This part is the backbone of a 520 g wall clock (limit 600 g) and shows its figure 12 above a panel. From the hand axis, the panel reaches 40 mm up and down, 51 mm right, and left to a steel wire rim of 145 mm inner radius. The part joins that rim and four steel rods, whose inner ends lie 28 to 33 mm right. A movement 56.4 mm square and 15.9 mm deep seats on its back, with a 20 mm washer passing through, and stays 1.5 mm off the wall. One screw, 3.5 mm with a 6.6 mm head, carries the clock level within 1°. Off-centre weights are the panel, 34 g at 49 mm left, and the rods, 34 g at 87 mm right. A 20 N push on the rim, 150 mm out, must leave no bend. Yearly need: 4,000.

One blank of 2 mm mild steel does all these jobs: laser cut, bent, welded to rim and rods, then powder coated.

Weight decides the outline. A solid sheet behind the panel's left part would add 120 g centred 84 mm left, and pass 600 g. Two arms, 7 mm wide, reach the rim instead. Apart from these and the 12, the plate stops 1 mm inside the panel.

Three feet bend back 17.4 mm, which is the movement's 15.9 plus 1.5. A 24 mm wide hanger bends back as well, and its lip turns up behind the base bar of the 12. The hanger is cut from the 28 × 52 mm window through which the washer passes. Its keyhole has an 8 mm mouth, running round the bend, and a 4 mm slot.

Bends have a 2 mm inside radius, with 2 mm reliefs beside each tongue. A push on the top of the rim, about 112 mm above the hanger, puts 20 × 112 / 10.7 mm³ = 209 MPa in it beside the mouth. Steel S235 yields at 235, so this is to be tested.

The model, in CadQuery:

```python
"""Support plate."""

from math import cos, pi, radians, sin, sqrt
import cadquery as cq

RING_OD = 300
RING_WIRE = 5
RING_R = (RING_OD - RING_WIRE) / 2
INNER_R = RING_OD / 2 - RING_WIRE
SHEET = 2  # thick enough for a knock
SHEET_CORNER = 0.75
PANEL_H, PANEL_NOSE, NOSE_R, SHOULDER_R = 80, 51, 48, 12
PANEL_BACK = RING_WIRE / 2
SUPPORT_BACK = PANEL_BACK - SHEET
SET_BACK = 1  # the steel ends inside the panel's edge
ARM_W, FORK_X, FORK_CORNER = 7, -24, 8  # two light arms, so that the clock hangs level
FORK_Y = PANEL_H / 2 - SET_BACK - ARM_W
BEND_R, BEND_K, RELIEF_W, RELIEF_DEPTH = 2, 0.38, 2, 1
FOOT_W, HANGER_W, HANGER_LIP, LUG_CORNER = 8, 24, 7.5, 2
FEET = [
    cq.Location((-125, FORK_Y, 0), (0, 0, 1), 180),
    cq.Location((18, -34, 0), (0, 0, 1), 180),
    cq.Location((35, 24, 0), (0, 0, 1), -90),
]
HANGER_Y = 39  # where the flat of the plate ends and that of the lip begins
HANGER = cq.Location((0, HANGER_Y + RELIEF_DEPTH, 0), (0, 0, 1), 180)
WINDOW_H = 52  # the hanger is cut from it; bush and rubber washer pass through, and the case seats round it
KEYHOLE_W, KEYHOLE_SLOT, KEYHOLE_TOP, KEYHOLE_DEPTH = 8, 4, 5, 7  # its mouth runs round the bend
BAR_X, BAR_LENGTH, BAR_H, BAR_CORNER = 5.5, 66, 7, 3
NECK_W = 49  # joins the bar to the support
ONE = [(-19.5, 1), (-10, 1), (-10, 65.5), (-38.5, 42.5), (-32.5, 35.5), (-19.5, 46.5)]
ONE_RADII = [0, 0, 4, 3, 3, 0]
TWO_OUTER = [(-4.5, 40), 90, (17, 61.5), (33.5, 56), (40, 42), (35, 28.5), (24, 17.5), (10, BAR_H - 1)]
TWO_INNER = [(4.5, 40), 88, (18, 53), (30, 41.5), (24.5, 29.5), (9, 18), (-3.5, BAR_H - 1)]
TWO_TIP = (0, 37.5)
CASE_DEPTH = 15.9
CASE_FRONT = SUPPORT_BACK
WALL_Z = CASE_FRONT - CASE_DEPTH - 1.5  # the movement hangs clear of the wall
STAND_OFF = SUPPORT_BACK - WALL_Z
BEND_LENGTH = pi / 2 * (BEND_R + BEND_K * SHEET)
FOOT_FLAT = RELIEF_DEPTH + BEND_LENGTH + STAND_OFF - BEND_R
OUTWARD = (True, False, False)


def arcs(start, heading, *points):
    """A run of tangent arcs that leaves start at heading and passes through the points."""
    tangent = cq.Vector(cos(radians(heading)), sin(radians(heading)), 0)
    edges = []
    for point in points:
        edge = cq.Edge.makeTangentArc(cq.Vector(start), tangent, cq.Vector(point))
        edges.append(edge)
        tangent = edge.tangentAt(1)
        start = point
    return edges


def panel(inset=0):
    """Follows the ring on the left, and ends in a round nose on the right."""
    y = PANEL_H / 2 - inset
    left = -sqrt(INNER_R**2 - y**2)
    right = PANEL_NOSE - NOSE_R + sqrt((NOSE_R - inset) ** 2 - y**2)
    return (
        cq.Workplane()
        .moveTo(left, -y)
        .lineTo(right, -y)
        .threePointArc((PANEL_NOSE - inset, 0), (right, y))
        .lineTo(left, y)
        .threePointArc((-INNER_R, 0), (left, -y))
        .close()
        .extrude(SHEET)
        .edges("|Z")
        .edges(">X")
        .fillet(SHOULDER_R - inset)
    )


def numeral_12():
    bar = (
        cq.Workplane(origin=(BAR_X, BAR_H / 2, 0))
        .box(BAR_LENGTH, BAR_H, SHEET, centered=(True, True, False))
        .edges("|Z")
        .fillet(BAR_CORNER)
    )

    one = cq.Workplane().polyline(ONE).close().extrude(SHEET)
    for (x, y), radius in zip(ONE, ONE_RADII):
        if radius:
            corner = cq.selectors.NearestToPointSelector((x, y, SHEET / 2))
            one = one.edges("|Z").edges(corner).fillet(radius)

    tip = cq.Edge.makeThreePointArc(cq.Vector(TWO_OUTER[0]), cq.Vector(TWO_TIP), cq.Vector(TWO_INNER[0]))
    base = cq.Edge.makeLine(cq.Vector(TWO_OUTER[-1]), cq.Vector(TWO_INNER[-1]))
    wire = cq.Wire.assembleEdges([*arcs(*TWO_OUTER), base, *arcs(*TWO_INNER), tip])
    two = cq.Workplane().add(wire).toPending().extrude(SHEET)

    # the sharp corners: where the digits stand on the bar, under the flag of the 1 and at the tip of the 2
    on_bar = cq.selectors.BoxSelector((-20, BAR_H - 0.1, 0), (20, BAR_H + 0.1, SHEET))
    on_digits = cq.selectors.BoxSelector((-20, 39, 0), (5, 47, SHEET))
    return bar.union(one).union(two).edges("|Z").edges(on_bar + on_digits).fillet(SHEET_CORNER)


def relief(width, length):
    """The opening round a lug, from its root outward."""
    return cq.Workplane().box(width, length, SHEET, centered=OUTWARD).edges("|Z").fillet(SHEET_CORNER).val()


def support_plate():
    """What stays flat: the forked plate and the 12, relieved round the hanger and the feet."""
    neck = cq.Workplane(origin=(0, PANEL_H / 2, 0)).box(NECK_W, BAR_H, SHEET, centered=(True, True, False))
    fork = (
        cq.Workplane(origin=(FORK_X - RING_R, 0, 0))
        .box(RING_R, 2 * FORK_Y, SHEET, centered=(False, True, False))
        .edges("|Z")
        .fillet(FORK_CORNER)
    )
    plate = panel(SET_BACK).union(neck).union(numeral_12().translate((0, PANEL_H / 2, 0))).cut(fork)
    for location in FEET:
        plate = plate.cut(relief(FOOT_W + 2 * RELIEF_W, FOOT_FLAT).moved(location))
    return plate.cut(relief(HANGER_W + 2 * RELIEF_W, WINDOW_H).moved(HANGER))


def keyhole():  # from the foot of the hanger's lip: the mouth, a lead-in and the slot
    mouth = BEND_LENGTH + KEYHOLE_DEPTH - SHEET - BEND_R
    w, s = KEYHOLE_W / 2, KEYHOLE_SLOT / 2
    slot = cq.Workplane().slot2D(2 * KEYHOLE_TOP, KEYHOLE_SLOT, 90).extrude(KEYHOLE_DEPTH)
    return (
        cq.Workplane()
        .polyline([(-w, -mouth), (w, -mouth), (w, 0), (s, s), (-s, s), (-w, 0)])
        .close()
        .extrude(KEYHOLE_DEPTH)
        .union(slot)
    )


def lug(width, lip=0):  # a tongue bent back to the wall, where its lip turns up
    outer_r = BEND_R + SHEET
    profile = (
        cq.Workplane("YZ", origin=(-width / 2, 0, 0))
        .moveTo(0, 0)
        .hLineTo(RELIEF_DEPTH)
        .tangentArcPoint((BEND_R, -BEND_R))
    )
    if lip:
        profile = (
            profile.vLineTo(outer_r - STAND_OFF)
            .tangentArcPoint((-BEND_R, -BEND_R))
            .hLineTo(RELIEF_DEPTH - lip)
            .vLine(-SHEET)
            .hLineTo(RELIEF_DEPTH)
            .tangentArcPoint((outer_r, outer_r))
        )
    else:
        profile = profile.vLineTo(-STAND_OFF).hLine(SHEET)
    tongue = (
        profile.vLineTo(-BEND_R)
        .tangentArcPoint((-outer_r, outer_r))
        .hLineTo(0)
        .close()
        .extrude(width)
    )
    tip = tongue.faces("<Y").edges("|Z") if lip else tongue.faces("<Z").edges("|Y")
    return tip.fillet(LUG_CORNER).val()


foot, hanger, hole = lug(FOOT_W), lug(HANGER_W, HANGER_LIP), keyhole()
support = support_plate()
for location in FEET:
    support = support.union(foot.moved(location))
support = support.union(hanger.moved(HANGER)).cut(hole.translate((0, HANGER_Y, -STAND_OFF)))

result = support
```
